A blue cap covers each white shoulder of a toy robot, in a front and a back half that meet on the torso's seam. This is the left back half. Coordinates: x from the robot's centre line, y from the floor, z forward from the seam.

- It lies on the shoulder's curved rear surface, supplied as a surface.
- At (102, 311.5) the shoulder has an 8.8 mm hole. The front half's boss, 5.4 mm across with a 2.1 mm pilot, comes through from the front and ends at z = +12.
- At (83, 315) the shoulder has a 3.1 mm hole, 5 mm deep.
- Keep clear of the arm's opening: 18.4 mm behind the seam, and from 21.6 below to 27.5 above the pivot at (104, 285), along a line that leans 27° outward.
- A gate mark up to 0.7 mm high lies on the seam at x = 90.5 to 96.5.
- It must stay on under a 90 N pull. 50,000 a year.

The cap is a skin over a curved shoulder, so I mould it in blue ABS and let its back follow the given surface at 0.15 mm. The outside lies 1.6 mm above the shoulder, which leaves a wall of 1.45 mm. A raised panel adds 0.9 mm.

Cement alone is a poor answer to 90 N, so a screw through the shoulder also ties the two halves to each other. They enclose the shoulder but don't squeeze it: the boss stops on the screw's seat at z = +12 while the skin still stands 0.15 mm off. A 7.8 mm tube runs from this half through the 8.8 mm hole and across the seam to z = +13.8. Its mouth takes in the last 1.8 mm of the front half's boss, which lines the halves up. A 2.6 mm tapping screw sits deep in the tube, on a 1.8 mm seat.

One screw would let the cap turn. A 3 mm peg in the second hole, 19 mm away, stops that.

The edge is cut back to the arm's opening, and a shallow pocket on the seam clears the gate mark.

The model, in CadQuery:

```python
"""Left cap back."""

import math
import cadquery as cq

DRAFT, RIB_DRAFT, SHUT_DRAFT = 1.0, 0.6, 3.5  # the last on the edges of openings, where steel shuts on steel
GATE_ROOM = 0.7  # over the vestige of a gate
REACH = 70  # deeper than any shell
LEAD_IN, SMALL_LEAD_IN = 0.5, 0.3
TRIM, TRIM_GAP = 1.6, 0.15
PEG = 3
PEG_LONG = 4
SCREW = 2.6
BOSS = 5.4
TUBE, COUNTERBORE, SEAT, PILOT_STEP = 7.8, 5.3, 1.8, 1.8
SHOULDER = (104, 285)
SHOULDER_SLANT, SHOULDER_FACE = 27, 7
SHOULDER_ROWS = ((-62, -17, -7, 5, 2.2), (-59.5, -27, 3, 14, 2.3), (-54, -36, 14, 23, 2.4), (-46, -42, 24, 29, 2.4), (-34, -46, 33, 33, 2.4), (-20, -48, 38, 34, 2.4), (-9, -44, 39, 32, 2.6))
SHOULDER_END = ((-1, -37, -4, 37, 28, 2.8), (2.5, -30, -2, 33, 24, 3))
ARM_OPENING = (-21.6, 27.5, 18.4)
CAP = ([(64, 326), (68, 318), (73, 313), (86, 307), (97, 300), (104, 289), (105, 279)], (108, 271), (140, 271), (140, 345), (64, 345))
CAP_PLATE = ([(64, 326), (68, 318), (73, 313), (85, 308)], [(86, 308), (96, 316), (109, 320), (114, 326), (116, 335)], (116, 345), (64, 345))
CAP_SCREW, CAP_PEGS = (102, 311.5), ((83, 315),)
CAP_SCREW_MEET = 12
OVER_TORSO_GATE = (90.5, 320, 96.5, 330)


def lean_over(high, draft):
    return high * math.tan(math.radians(draft))


def outline(*strokes):
    """Edges from corners and lists of points: a list gives a spline, and straight lines close the gaps."""
    strokes = [[cq.Vector(*p) for p in (s if isinstance(s, list) else [s])] for s in strokes]
    edges = []
    for stroke, after in zip(strokes, strokes[1:] + strokes[:1]):
        if len(stroke) > 1:
            edges.append(cq.Edge.makeSpline(stroke))
        edges.append(cq.Edge.makeLine(stroke[-1], after[0]))
    return edges


def beside(points, gap):
    """The points of a closed line moved by gap to its left."""
    moved = []
    for before, p, after in zip(points[-1:] + points[:-1], points, points[1:] + points[:1]):
        normals = [cq.Vector(a[1] - b[1], b[0] - a[0]).normalized() for a, b in ((before, p), (p, after))]
        mean = (normals[0] + normals[1]).normalized()
        step = mean * (gap / mean.dot(normals[0]))
        moved.append((p[0] + step.x, p[1] + step.y))
    return moved


def tapered(edges, z0, z1, draft=RIB_DRAFT):
    """An anticlockwise outline that stands at z0 and narrows toward z1."""
    counts = [1 if edge.geomType() == "LINE" else 8 for edge in edges]
    ring = [edge.positionAt(k / count).toTuple()[:2] for edge, count in zip(edges, counts) for k in range(count)]
    wires = []
    for z, gap in ((z0, 0), (z1, lean_over(abs(z1 - z0), draft))):
        points = [cq.Vector(x, y, z) for x, y in beside(ring, gap)]
        points.append(points[0])
        sides, start = [], 0
        for count in counts:
            run = points[start:start + count + 1]
            sides.append(cq.Edge.makeLine(*run) if count == 1 else cq.Edge.makeSpline(run, parameters=list(range(9))))
            start += count
        wires.append(cq.Wire.assembleEdges(sides))
    return cq.Solid.makeLoft(wires, True)


def peg(x, y, d, z0, z1, draft):
    """A round post of diameter d at z0 that widens down toward z1."""
    high = z0 - z1
    return cq.Solid.makeCone(d / 2, d / 2 + lean_over(high, draft), high, cq.Vector(x, y, z0), cq.Vector(0, 0, -1))


def turned(x, y, points):
    """A solid about a line along Z from a profile of (radius, z)."""
    return cq.Workplane("XZ", origin=(x, y, 0)).polyline(points).close().revolve(360, (0, 0, 0), (0, 1, 0))


def arch(x0, y0, x1, y1, depth, n, slope, tilt):
    half, along = math.hypot(x1 - x0, y1 - y0) / 2, cq.Vector(x1 - x0, y1 - y0).normalized()
    middle, up = cq.Vector((x0 + x1) / 2, (y0 + y1) / 2), cq.Vector(along.y * tilt, -along.x * tilt, -1)
    lean, fine = min(slope * depth, 0.6 * half), []
    for k in range(241):
        turn = k * math.pi / 240
        rise = math.sin(turn) ** (2 / n) if 0 < k < 240 else 0
        fine.append((-(half - lean * rise) * math.copysign(abs(math.cos(turn)) ** (2 / n), math.cos(turn)), depth * rise))
    run = [0]
    for a, b in zip(fine, fine[1:]):
        run.append(run[-1] + math.dist(a, b))
    points = [fine[0]]
    for k in range(1, 12):
        s = run[-1] * k / 12
        i = sum(r <= s for r in run) - 1
        t = (s - run[i]) / (run[i + 1] - run[i])
        points.append([a + (b - a) * t for a, b in zip(fine[i], fine[i + 1])])
    points.append(fine[-1])
    ways = [(along * lean + up * (way * depth)).normalized() * (run[-1] / 12) for way in (1, -1)]
    curve = cq.Edge.makeSpline([middle + along * u + up * v for u, v in points], ways, parameters=list(range(13)), scale=False)
    return cq.Wire.assembleEdges([curve, cq.Edge.makeLine(cq.Vector(x1, y1), cq.Vector(x0, y0))])


def even(rows, step=6):
    """Rows at even steps, on curves that pass through the given ones and never overshoot them."""
    steps = [max(math.dist(a[:2], b[:2]), math.dist(a[2:4], b[2:4]), abs(a[4] - b[4])) for a, b in zip(rows, rows[1:])]
    rates = [[(v - u) / h for u, v in zip(a, b)] for a, b, h in zip(rows, rows[1:], steps)]
    slopes = [rates[0], *([2 * p * q / (p + q) if p * q > 0 else 0 for p, q in zip(a, b)] for a, b in zip(rates, rates[1:])), rates[-1]]
    out, count = [], max(round(sum(steps) / step), 8)
    for i in range(count + 1):
        s, k = i * sum(steps) / count, 0
        while k < len(steps) - 1 and s > steps[k]:
            s, k = s - steps[k], k + 1
        t, h = s / steps[k], steps[k]
        out.append([(1 + 2 * t) * (1 - t) ** 2 * a + t * (1 - t) ** 2 * h * p + t * t * (3 - 2 * t) * b + t * t * (t - 1) * h * q
                    for a, b, p, q in zip(rows[k], rows[k + 1], slopes[k], slopes[k + 1])])
    return out


def lofted(rows, inset=0):
    """The back half of a skin, moved inward by inset. The first point of a row lies to the right as the rows advance."""
    rows = even(rows)
    laid = []
    for k, row in enumerate(rows):
        before, after = rows[max(k - 1, 0)], rows[min(k + 1, len(rows) - 1)]
        ahead = cq.Vector(row[3] - row[1], row[0] - row[2]).normalized()
        a, b = (cq.Vector(after[i] - before[i], after[i + 1] - before[i + 1]) for i in (0, 2))
        in_a, in_b = cq.Vector(-a.y, a.x).normalized(), cq.Vector(b.y, -b.x).normalized()
        rise, shift = (after[4] - before[4]) / ((a + b).dot(ahead) / 2), (in_a + in_b).dot(ahead) / 2
        steep = min(1 / min(a.normalized().dot(ahead), b.normalized().dot(ahead)), 4)
        laid.append([row[0] + inset * in_a.x, row[1] + inset * in_a.y, row[2] + inset * in_b.x, row[3] + inset * in_b.y,
                     row[4] - inset * (math.hypot(1, rise) - rise * shift), row[5], steep, shift, ahead])
    for end, way in ((0, 1), (-1, -1)):
        last, inner = laid[end], laid[end + way]
        pitch = abs(cq.Vector(inner[0] + inner[2] - last[0] - last[2], inner[1] + inner[3] - last[1] - last[3]).dot(last[8])) / 2
        part = min(inset * (1 - way * last[7]) / pitch, 0.6)
        last[:5] = [p + (q - p) * part for p, q in zip(last[:5], inner[:5])]
    lean = math.tan(math.radians(DRAFT))
    return cq.Solid.makeLoft([arch(*row[:6], 1.5 * lean * row[6], lean * (1 - 2 * k / (len(laid) - 1))) for k, row in enumerate(laid)])


def upright(x, y0, y1, depth, n):
    """A row of a skin that runs along X."""
    return x, y0, x, y1, depth, n


SHOULDER_IN_TRUNK = cq.Location((*SHOULDER, 0), (0, 0, 1), -SHOULDER_SLANT) * cq.Location((SHOULDER_FACE, 0, 0))
SHOULDER_SKIN = (*(upright(*row) for row in SHOULDER_ROWS), *SHOULDER_END)


def shoulder_skin(inset):
    """The left shoulder, in the trunk's frame."""
    return cq.Workplane(obj=lofted(SHOULDER_SKIN, inset).moved(SHOULDER_IN_TRUNK))


def raised(strokes, high):
    """What lies within the outline and under the skin, grown by high. Its edges have draft."""
    return cq.Workplane(obj=tapered(outline(*strokes), 0, -REACH)).intersect(shoulder_skin(-high))


def depth_at(solid, x, y):
    line = cq.Edge.makeLine(cq.Vector(x, y, 0), cq.Vector(x, y, -REACH))
    return -min(v.Z for v in line.intersect(solid.val()).Vertices())


def under_trim(pegs):
    """What is taken from behind a trim: the shell that it lies on, less the trim's pegs."""
    shell = shoulder_skin(-TRIM_GAP)
    room = shell
    for x, y in pegs:
        tip = PEG_LONG - depth_at(shell, x, y)
        room = room.cut(turned(x, y, [
            (0, tip),
            (PEG / 2 - SMALL_LEAD_IN, tip),
            (PEG / 2, tip - SMALL_LEAD_IN),
            (PEG / 2 + lean_over(tip + REACH, RIB_DRAFT), -REACH),
            (0, -REACH),
        ]))
    return room


def gate_room(x0, y0, x1, y1):
    """What is taken from behind a trim where it covers the gate on a shell's seam."""
    lean = lean_over(3, DRAFT)
    block = (
        cq.Workplane("XY", origin=((x0 + x1) / 2, (y0 + y1) / 2, 0))
        .rect(x1 - x0, y1 - y0)
        .workplane(offset=-3)
        .rect(x1 - x0 - 2 * lean, y1 - y0 - 2 * lean)
        .loft(ruled=True)
    )
    return shoulder_skin(-GATE_ROOM).intersect(block)


def screw_hole(x, y, meet):
    """The mouth for the boss, the screw's hole and its counterbore."""
    mouth, seat = meet + PILOT_STEP, meet - SEAT
    boss, screw = (BOSS + 0.2) / 2, (SCREW + 0.2) / 2
    return turned(x, y, [
        (0, mouth),
        (boss + LEAD_IN, mouth),
        (boss, mouth - LEAD_IN),
        (boss, meet),
        (screw, meet),
        (screw, seat),
        (COUNTERBORE / 2, seat),
        (COUNTERBORE / 2 + lean_over(seat + REACH, RIB_DRAFT), -REACH),
        (0, -REACH),
    ])


def arm_opening():
    low, high, half = ARM_OPENING
    lean = lean_over(6, SHUT_DRAFT)
    opening = (
        cq.Workplane("YZ", origin=(-11, 0, 0))
        .moveTo(low, -6)
        .threePointArc((low + 3.8, -half + 3.8), (low + 13, -half))
        .lineTo(high - 13, -half)
        .threePointArc((high - 3.8, -half + 3.8), (high, -6))
        .lineTo(high + lean, 0)
        .lineTo(high, 6)
        .threePointArc((high - 3.8, half - 3.8), (high - 13, half))
        .lineTo(low + 13, half)
        .threePointArc((low + 3.8, half - 3.8), (low, 6))
        .lineTo(low - lean, 0)
        .close()
        .extrude(REACH)
    )
    return cq.Workplane(obj=opening.val().moved(SHOULDER_IN_TRUNK))


def make_left_cap_back():
    plate = [[(x + 0.4, y + 0.4) for x, y in s] if isinstance(s, list) else s for s in CAP_PLATE]
    tube_end = CAP_SCREW_MEET + PILOT_STEP
    return (
        raised(CAP, TRIM)
        .union(raised(plate, TRIM + 0.9))
        .cut(under_trim(CAP_PEGS).cut(cq.Workplane(obj=peg(*CAP_SCREW, TUBE, tube_end, -REACH, RIB_DRAFT))))
        .union(cq.Workplane(obj=peg(*CAP_SCREW, TUBE, tube_end, 0, RIB_DRAFT)))
        .cut(screw_hole(*CAP_SCREW, CAP_SCREW_MEET))
        .cut(arm_opening())
        .cut(gate_room(*OVER_TORSO_GATE))
    )


result = make_left_cap_back()
```
